- This is the cup that holds a below-elbow prosthetic arm on the wearer's forearm. 300 a year, each from its own limb scan.
- Heights count from the wrist end of the outer shell round it. The reference limb ends at 152 mm. It measures about 68 x 56 mm at 195 mm and 76 x 60 mm at 248 mm.
- The elbow must bend toward the thumb's side. Its bony points, at both sides and behind (opposite the thumb), lie at about 270 mm.
- Two electrodes, 27 x 18 mm with a 1.5 mm flange on the skin side, sit at 212 mm on the palm's side and opposite.
- The limb is drawn in with a sock, which leaves opposite the palm at about 156 mm, sloping toward the wrist, into a tube in the outer shell.
- Three M3 screws come through the outer shell at 286 mm, opposite the palm.
- The arm may pull with 295 N along the forearm. Sweat must not collect.

No two cups are alike, so a mould would serve once. The cup is sintered in PA12 straight from the scan, with a 2.2 mm wall.

The 295 N must hang on bone, not on skin friction. Inside, the brim closes in by 6 mm at each side and 4 mm behind, fullest at 293 mm, above the bony points. The thicker wall there also gives the three M3 inserts their 4 mm of depth.

The rim falls from about 311 mm behind to 257 mm on the thumb's side, which leaves room for the bending elbow. A notch there cuts the edge back to a land, so that it doesn't end in a feather edge. Square edges would cut into the skin as the elbow bends, and sintered PA12 is grainy, so a rounding in the model would still chafe. The rim is therefore sintered square and finished by hand, as is usual for sockets. Its edges, inside and outside, are sanded round, to 0.5 mm at the land and to 1 mm elsewhere, and buffed smooth. Two roundings of 1 mm take 2 mm of the 2.2 mm wall, so the rim loses no height. Each cup is checked with a radius gauge before it is fitted.

Each electrode has a framed window with 0.1 mm of clearance all round, and a recess for its flange. The sock leaves by a 16 mm bore. Its spout stands out into the outer shell's tube, so sweat drains outside and not between the shells. The gaps round the spout and the electrodes, and the seam between the two rims, must be bedded in a silicone that peels, or sweat creeps through them.

The model, in CadQuery:

```python
"""Inner socket."""

import math
import cadquery as cq

LINER_ROWS = [(150, -24, 8, 15), (153, -28, 13, 19), (160, -32, 20, 23.5), (175, -35, 29, 28), (195, -35.6, 37, 30.4), (218, -33.2, 43.5, 31.3), (248, -27.7, 52.4, 32),
              (275, -22.5, 58.7, 32.5), (300, -17.9, 64.5, 33), (316, -17.6, 68.4, 34)]
LINER_WALL = 2.2
LINER_RIM = [(-30, 311), (-11, 311.5), (5, 309.5), (23, 306.5), (40, 299), (50, 290), (53.5, 278), (52.2, 266), (52.4, 260), (55, 257.5), (60, 257)]
LINER_NOTCH = [(13.8, 258, 5), (17.5, 292)]
BRIM, BRIM_GRIP = [(262, 0), (272, 0.1), (280, 0.5), (287, 0.9), (293, 1), (300, 0.85), (308, 0.35), (316, 0.1)], (6, 4)  # at each side, and behind
PULL_IN_AT, PULL_IN_WAY, PULL_IN_D, PULL_IN_WALL = (-5, 0, 172), (-0.1, 1, -0.75), 16, 1.4  # a sock draws the limb in and leaves through this tube
SPOUT = (27, 32)
PULL_IN_BED = 0.15
SPOUT_R = PULL_IN_D / 2 + PULL_IN_WALL
PULL_IN_R = SPOUT_R + PULL_IN_BED + PULL_IN_WALL
LINER_SCREW_H = 286
LINER_SCREW_TURNS = (92, 114, 136)
INSERT = (4, 4)
ELECTRODE, ELECTRODE_AT, ELECTRODE_Y = (27, 18, 9.5), (4, 212), 27.6

PULL_IN = cq.Plane(PULL_IN_AT, normal=PULL_IN_WAY)
ELECTRODES = [cq.Plane((ELECTRODE_AT[0], side * ELECTRODE_Y, ELECTRODE_AT[1]), (0, 0, 1), (0, side, 0)) for side in (-1, 1)]


def electrode_pad(place, margin, radius, low, high):
    """A rounded block, larger than the electrode by margin all round, from low to high along the normal of place."""
    length, width, _ = ELECTRODE
    return (
        cq.Workplane(place)
        .workplane(offset=low)
        .rect(length + 2 * margin, width + 2 * margin)
        .extrude(high - low)
        .edges("|Y")
        .fillet(radius)
    )


def eased(rows, at):
    """The row at a first value, on curves through the rows that never overshoot them."""
    k = min(max(sum(r[0] <= at for r in rows) - 1, 0), len(rows) - 2)
    rate = lambda i: [(b - a) / (rows[i + 1][0] - rows[i][0]) for a, b in zip(rows[i], rows[i + 1])]
    slope = lambda i: rate(0) if i == 0 else rate(i - 1) if i == len(rows) - 1 else [2 * p * q / (p + q) if p * q > 0 else 0 for p, q in zip(rate(i - 1), rate(i))]
    h = rows[k + 1][0] - rows[k][0]
    t = min(max((at - rows[k][0]) / h, 0), 1)
    return (at, *((1 + 2 * t) * (1 - t) ** 2 * a + t * (1 - t) ** 2 * h * p + t * t * (3 - 2 * t) * b + t * t * (t - 1) * h * q
                  for a, b, p, q in list(zip(rows[k], rows[k + 1], slope(k), slope(k + 1)))[1:]))


def on_section(row, turn):
    """A point of a row's outline; turn runs from 0 at x1 over +y to pi at x0."""
    z, x0, x1, half = row
    n = 2.2
    c, s = math.cos(turn), math.sin(turn)
    r = (abs(c) ** n + abs(s) ** n) ** (-1 / n)
    return cq.Vector((x0 + x1) / 2 + (x1 - x0) / 2 * r * c, half * r * s, z)


def section(row):
    """A row's outline: two splines that meet on the widest line."""
    edges = []
    for way in (1, -1):
        fine = [on_section(row, way * k * math.pi / 240) for k in range(241)]
        run = [0]
        for a, b in zip(fine, fine[1:]):
            run.append(run[-1] + (b - a).Length)
        points = [fine[0]]
        for k in range(1, 14):
            s = run[-1] * k / 14
            i = sum(r <= s for r in run) - 1
            points.append(fine[i] + (fine[i + 1] - fine[i]) * ((s - run[i]) / (run[i + 1] - run[i])))
        points.append(fine[-1])
        tangents = [cq.Vector(0, k * way * run[-1] / 14, 0) for k in (1, -1)]
        edges.append(cq.Edge.makeSpline(points, tangents, parameters=list(range(15)), scale=False))
    return cq.Wire.assembleEdges(edges)


def liner_row(z, wall=0, grip=(0, 0)):
    """The row at z, drawn in by wall and by the brim's grip."""
    row, before, after = (eased(LINER_ROWS, at)[1:] for at in (z, z - 0.5, z + 0.5))
    x0, x1, half = (v + way * wall * math.hypot(1, b - a) for v, a, b, way in zip(row, before, after, (1, -1, -1)))
    side, behind = (eased(BRIM, z)[1] * full for full in grip)
    return z, x0 + behind, x1, half - side


def liner_body(wall, grip=(0, 0)):
    heights = [150 + max(wall, 0), 154, 157, 161, 166, 173, 181, *range(190, 260, 14), *range(260, 317, 7 if any(grip) else 14)]
    return cq.Workplane(obj=cq.Solid.makeLoft([section(liner_row(z, wall, grip)) for z in heights]))


def on_liner(turn):
    """A frame on the inner socket's outside, at the height of its screws; z points outward."""
    before, at, after = (on_section(liner_row(LINER_SCREW_H), math.radians(turn + k)) for k in (-1, 0, 1))
    return cq.Plane(at, (0, 0, 1), (after - before).cross(cq.Vector(0, 0, 1)))


LINER_SCREWS = [on_liner(turn) for turn in LINER_SCREW_TURNS]


def below_rim(rim):
    """All that lies under a trim line, seen from the palm's side."""
    return (
        cq.Workplane("XZ", origin=(0, 70, 0))
        .spline(rim)
        .lineTo(90, rim[-1][1])
        .lineTo(90, -5)
        .lineTo(-60, -5)
        .lineTo(-60, rim[0][1])
        .close()
        .extrude(140)
    )


def rim_notch(half):
    """A notch for the thumb's side of a socket, even about its middle."""
    (y0, z0, r), (y1, z1) = half
    return (
        cq.Workplane("YZ")
        .workplane(offset=30)
        .polyline([(-y0, z0), (y0, z0), (y1, z1), (-y1, z1)])
        .close()
        .extrude(60)
        .edges("|X")
        .edges("<Z")
        .fillet(r)
    )


room = liner_body(LINER_WALL, BRIM_GRIP)
for place in ELECTRODES:
    room = room.cut(electrode_pad(place, 3, 6, 0, 8))  # frames

liner = liner_body(0).intersect(below_rim(LINER_RIM))  # sintered square; the edges are then sanded round, to 0.5 at the notch's land and 1 elsewhere, and buffed
(shoulder, end), r = SPOUT, SPOUT_R
spout = (
    cq.Workplane("XZ")
    .polyline([(0, 15), (PULL_IN_R, 15), (PULL_IN_R, shoulder), (r, shoulder), (r, end - 0.4), (r - 0.4, end), (0, end)])
    .close()
    .revolve(360, (0, 0, 0), (0, 1, 0))
)
liner = liner.union(cq.Workplane(obj=spout.val().moved(PULL_IN.location)))
liner = liner.cut(room).cut(rim_notch(LINER_NOTCH))
for place in ELECTRODES:
    liner = liner.cut(electrode_pad(place, 0.1, 3, -1, 9))  # windows
    liner = liner.cut(electrode_pad(place, 1.7, 4.5, -5, 0))
liner = liner.cut(cq.Workplane(PULL_IN).circle(PULL_IN_D / 2).extrude(80))
for place in LINER_SCREWS:
    liner = liner.cut(cq.Workplane(place).workplane(offset=1).circle(INSERT[0] / 2).extrude(-(INSERT[1] + 2.2)))

result = cq.Workplane(obj=max(liner.solids().vals(), key=lambda s: s.Volume()))
```
